This rib stands 190 mm out from the wing's root, where the joining tube's sleeve passes through. It holds the skin to shape, carries about 11 N of lift and steadies the sleeve.

Section, as aft, up, corner radius (mm): 400, −1; 160, −24, R690; 75, −24, R450; 22, −15.5, R130; −14, −3, R11; 22, 20, R90; 77, 33, R290; 205, 33, R950; 400, 1.

- Skin: 0.9 thick back to 125 and from 320 aft; 0.1 between.
- Spar at 120: caps 10 wide × 8 high under the skin, and a 1.5 web between them, slotted 3.1 wide from its top edge to mid-height.
- Nose strip: 10 × 4, from 1.4 to 11.4. Rear spar: from 339.
- Sleeve: 32 diameter, at 143 aft and 1.4 up, tilted 3.5° to the rib's axis.
- Aileron lead: at 230 aft, 4 up.

Two per aircraft, 200 a year.

Plywood, 3 mm thick and laser-cut: it fills the web's 3.1 mm slot and gives the sleeve a wider seat than a thinner rib would.

The outline steps in by 0.9 mm under the sheeted nose and tail and by 0.1 mm between, so the finished surface comes out flush. Notches take the two caps and the nose strip. A slot, 1.6 mm wide, runs from the lower cap's notch up to the middle of the web. The rib drops over the web from above and the two half-slots lock together.

The sleeve's hole is 32.3 mm. A 32 mm tube tilted by 3.5° through 3 mm of wood needs 32.2, so it slides in without forcing. About 9 mm of wood remains below the hole.

Four windows lighten the rib and leave a rim of 5 to 6 mm. The one behind the sleeve is short, to keep wood round the hole, and the next one back passes the aileron lead.

CAD program (build123d, mm):

```python
"""Middle sleeve rib."""

import math
from build123d import *

PLY = 3  # thickness of a sleeve rib
SHEETING = 0.8
FILM = 0.1  # iron-on polyester film
PLAY = 0.2  # of a tab in its slot
GLUE = 0.1  # of a pin or strip in its seat
SEAM = 0.5  # from the sheeting's edge to the step in the rib's outline
CHORD = 400
DIHEDRAL = 3.5
WING = [(-CHORD, -1), (-160, -24, 690), (-75, -24, 450), (-22, -15.5, 130), (14, -3, 11), (-22, 20, 90), (-77, 33, 290), (-205, 33, 950), (-CHORD, 1)]
WING_LOWER, WING_UPPER = WING[:5], WING[4:]
RIB_PITCH = 95
RIB_T = 2
RIB_RIM = 6
SLEEVE_RIBS, SERVO_RIBS = (1, 2, 3), (7, 8)  # counted from the root
RIB_WINDOWS = [(-104, -26), (-200, -136), (-270, -208), (-318, -278)]
SPAR_X, CAP_W, CAP_H, WEB_T = -120, 10, 8, 1.5
NOSE_STRIP_W, NOSE_STRIP_T, NOSE_STRIP_X = 10, 4, -1.4
NOSE_SHEET_END, REAR_SHEET_X = SPAR_X - CAP_W / 2, -320
AILERON_X = -350
REAR_SPAR_W = 10
HINGE_GAP = 1
AILERON_SERVO_X, SERVO_PLATE_L = -255, 76
JOINER_X = -143
JOINER_Z = 13
SLEEVE_D = 32
SERVO_MID = -10


def course(corners, inset=0.0, aft=None):
    """A line that turns left at its corners (x, y, radius), moved inward by inset: its start, three points of each arc, its end."""
    points = [Vector(*corner[:2]) for corner in corners]
    ways = [(b - a).normalized() for a, b in zip(points, points[1:])]
    inward = [Vector(-way.Y, way.X) for way in ways]
    arcs = []
    for k, (_, _, radius) in enumerate(corners[1:-1]):
        lead = radius * math.tan(math.radians(ways[k].get_angle(ways[k + 1])) / 2)
        centre = points[k + 1] - ways[k] * lead + inward[k] * radius
        arcs.append([centre - n * (radius - inset) for n in (inward[k], (inward[k] + inward[k + 1]).normalized(), inward[k + 1])])
    ends = []
    for k in (0, -1):
        moved = points[k] + inward[k] * inset
        ends.append(moved + ways[k] * (((points[k].X if aft is None else aft) - moved.X) / ways[k].X))
    return ends[0], arcs, ends[1]


def height(corners, x, inset=0.0):
    """Where such a line passes x."""
    start, arcs, end = course(corners, inset)
    for (a, m, b), corner in zip(arcs, corners[1:]):
        if min(a.X, b.X) <= x <= max(a.X, b.X):
            radius = corner[2] - inset
            centre = m + ((a + b) / 2 - m).normalized() * radius
            return centre.Y + math.copysign(math.sqrt(radius**2 - (x - centre.X) ** 2), m.Y - centre.Y)
    flats = list(zip([start] + [arc[2] for arc in arcs], [arc[0] for arc in arcs] + [end]))
    a, b = min(flats, key=lambda flat: abs(x - flat[0].X) + abs(x - flat[1].X) - abs(flat[0].X - flat[1].X))
    return a.Y + (b.Y - a.Y) * (x - a.X) / (b.X - a.X)


def slope(corners, x):
    return math.degrees(math.atan2(height(corners, x + 0.1) - height(corners, x - 0.1), 0.2))


def station(corners, x, y=0):
    """A place on a line in the side view, with z square to the line and upward."""
    return Location((x, y, height(corners, x)), (0, -slope(corners, x), 0))


def enclosed(lines, inset=0.0, aft=None):
    """The area inside one or two such lines."""
    stops = []
    with BuildSketch() as area:
        with BuildLine():
            for start, arcs, end in (course(corners, inset, aft) for corners in lines):
                stops += [start, *(point for arc in arcs for point in arc[::2]), end]
                for arc in arcs:
                    ThreePointArc(*arc)
            for a, b in zip(stops[::2], stops[1::2]):
                Line(a, b)
            for k, corners in enumerate(lines):
                Line(course(corners, inset, aft)[2], course(lines[k - 1], inset, aft)[0])
        make_face()
    return area.sketch


def between(area, x0, x1):
    with BuildSketch() as part:
        add(area)
        with Locations(((x0 + x1) / 2, 0)):
            Rectangle(abs(x1 - x0), 2000, mode=Mode.INTERSECT)
    return part.sketch


def windows(area, spans, radius):
    """Lightening holes with round corners, from stretches of an area that is smaller by their radius."""
    with BuildSketch() as holes:
        for x0, x1 in spans:
            add(between(area, x0 + radius, x1 - radius))
        offset(amount=radius)
    return holes.sketch


def upright(area, thickness):
    """An area of the side view as a plate, centred on y = 0."""
    with BuildPart() as plate:
        with BuildSketch(Plane.XZ):
            add(area)
        extrude(amount=thickness / 2, both=True)
    return plate.part


def point(place, *local):
    return (place * Pos(*local)).position if local else place.position


def way(place, *local):
    return point(place, *local) - place.position


SERVO_PLATE = station(WING_LOWER, AILERON_SERVO_X) * Pos(0, 0, FILM) * Rot(0, 180, 0)


def in_side_view(place):
    """A place of the aircraft as one in the side view's sketch."""
    forward = way(place, 1, 0, 0)
    return Location((place.position.X, place.position.Z), math.degrees(math.atan2(forward.Z, forward.X)))


CAP_Z = [height(WING_LOWER, SPAR_X, FILM + SHEETING) + CAP_H / 2, height(WING_UPPER, SPAR_X, FILM + SHEETING) - CAP_H / 2]
WEB_Z, WEB_H = sum(CAP_Z) / 2, CAP_Z[1] - CAP_Z[0] - CAP_H
REAR_SPAR_BACK = AILERON_X + HINGE_GAP
REAR_SPAR_FRONT = REAR_SPAR_BACK + REAR_SPAR_W


def sleeve_centre(y):
    """The sleeve runs level, so it sinks through the rising panel."""
    return JOINER_X, JOINER_Z - y * math.tan(math.radians(DIHEDRAL))


number = SLEEVE_RIBS[1]

spans = list(RIB_WINDOWS)
if number in SLEEVE_RIBS:
    spans[1] = (spans[1][0], JOINER_X - SLEEVE_D)
with BuildSketch() as outline:
    add(enclosed([WING], FILM + SHEETING, REAR_SPAR_FRONT))
    add(between(enclosed([WING], FILM, REAR_SPAR_FRONT), REAR_SHEET_X + SEAM, NOSE_SHEET_END - SEAM))
    add(windows(enclosed([WING], RIB_RIM + (number in SERVO_RIBS) + 3, spans[-1][0]), spans, 3), mode=Mode.SUBTRACT)
    for z, out in zip(CAP_Z, (-1, 1)):
        with Locations((SPAR_X, z + out * CAP_H / 2)):
            Rectangle(CAP_W + GLUE, 2 * CAP_H, mode=Mode.SUBTRACT)
    with Locations((SPAR_X, WEB_Z - WEB_H / 2)):
        Rectangle(WEB_T + GLUE, WEB_H, mode=Mode.SUBTRACT)
    with Locations((NOSE_STRIP_X, 0)):
        Rectangle(2 * NOSE_STRIP_W, NOSE_STRIP_T + GLUE, mode=Mode.SUBTRACT)
    if number in SLEEVE_RIBS:
        with Locations(sleeve_centre(number * RIB_PITCH)):
            Circle(SLEEVE_D / 2 + 0.15, mode=Mode.SUBTRACT)
    if number in SERVO_RIBS:
        with Locations(in_side_view(SERVO_PLATE * Pos(SERVO_MID, 0, 0))):
            Rectangle(SERVO_PLATE_L + PLAY, 2 * PLY, mode=Mode.SUBTRACT)

result = upright(outline.sketch, PLY if number in SLEEVE_RIBS else RIB_T)
```
